- Carries one main wheel of a trailer dolly on the end of a hollow cross-beam.
- Datum: outer face of the beam's end plate. The plate is 3 mm thick, with a 27.4 mm hole, and is welded to this part from behind.
- Inboard, a pad supports the part from 46 to 70 mm behind the datum. The pad's top is 13.5 mm below the axis.
- Outboard come a 4 mm washer, a wheel 90 mm long over its two 25 mm bore bearings, and another 4 mm washer. The washers have 25 mm bores. The wheel needs about 1 mm of end play.
- A 3.2 mm nominal split pin keeps the wheel on.
- Wheel load 1.48 kN, centred 50 mm outboard; 1.5 times that without yielding.
- Wet, gritty surroundings. 8,000 a year.

Two diameters do the work: 27 mm inside the beam, to fill the plate's hole and rest on the pad, and 24.96 mm outside, to slip into the bearings. The step between them lies flush with the plate, so the first washer has a flat seat.

I saw the part from 27 mm S355 tube with an 18 mm bore and turn the outer end. The bore costs about a quarter of the bending strength of a solid shaft. At the step the wheel gives 1,482 × 50 / 1,114 = 67 MPa, or 100 MPa at the proof load.

The inner end lies 70 mm behind the datum, at the far edge of the pad. The split-pin hole is 3.2 mm across and stands 100.4 mm out, which leaves the wheel its 1 mm of play. The end at 106 mm has a 1 mm chamfer to lead the bearings on. The seat must be masked when the axle is coated, as it has only 0.04 mm of clearance.

The part in CadQuery (millimetres):

```python
"""Stub axle."""

import cadquery as cq

FRAME_TUBE = (38, 38, 2.5)
FRAME = FRAME_TUBE[0]
END_T = 3
HUB_L = 84
BEARING = (25, 47)
BEARING_FLANGE = 2
BEARING_NOSE = 1
WHEEL_L = HUB_L + 2 * (BEARING_FLANGE + BEARING_NOSE)
STUB_BORE, STUB_D, STUB_OUT, STUB_CHAMFER = 18, BEARING[0] - 0.04, 106, 1
STUB_TUBE_D = FRAME - 2 * (FRAME_TUBE[2] + END_T)
STUB_IN = 70
AXLE_WASHER, END_PLAY, SPLIT_PIN_D, SPLIT_PIN_HOLE = (25, 44, 4), 1, 2.8, 3.2
SPLIT_PIN_AT = 2 * AXLE_WASHER[2] + END_PLAY + WHEEL_L + SPLIT_PIN_D / 2

stub = (
    cq.Workplane("XY")
    .circle(STUB_D / 2)
    .extrude(STUB_OUT)
    .faces("<Z")
    .workplane()
    .circle(STUB_TUBE_D / 2)
    .extrude(STUB_IN)
    .faces(">Z")
    .workplane()
    .hole(STUB_BORE)
    .faces(">Z")
    .edges()
    .chamfer(STUB_CHAMFER)
)
split_pin_hole = (
    cq.Workplane("XZ", origin=(0, 0, SPLIT_PIN_AT))
    .circle(SPLIT_PIN_HOLE / 2)
    .extrude(STUB_D, both=True)
)

result = stub.cut(split_pin_hole)
```
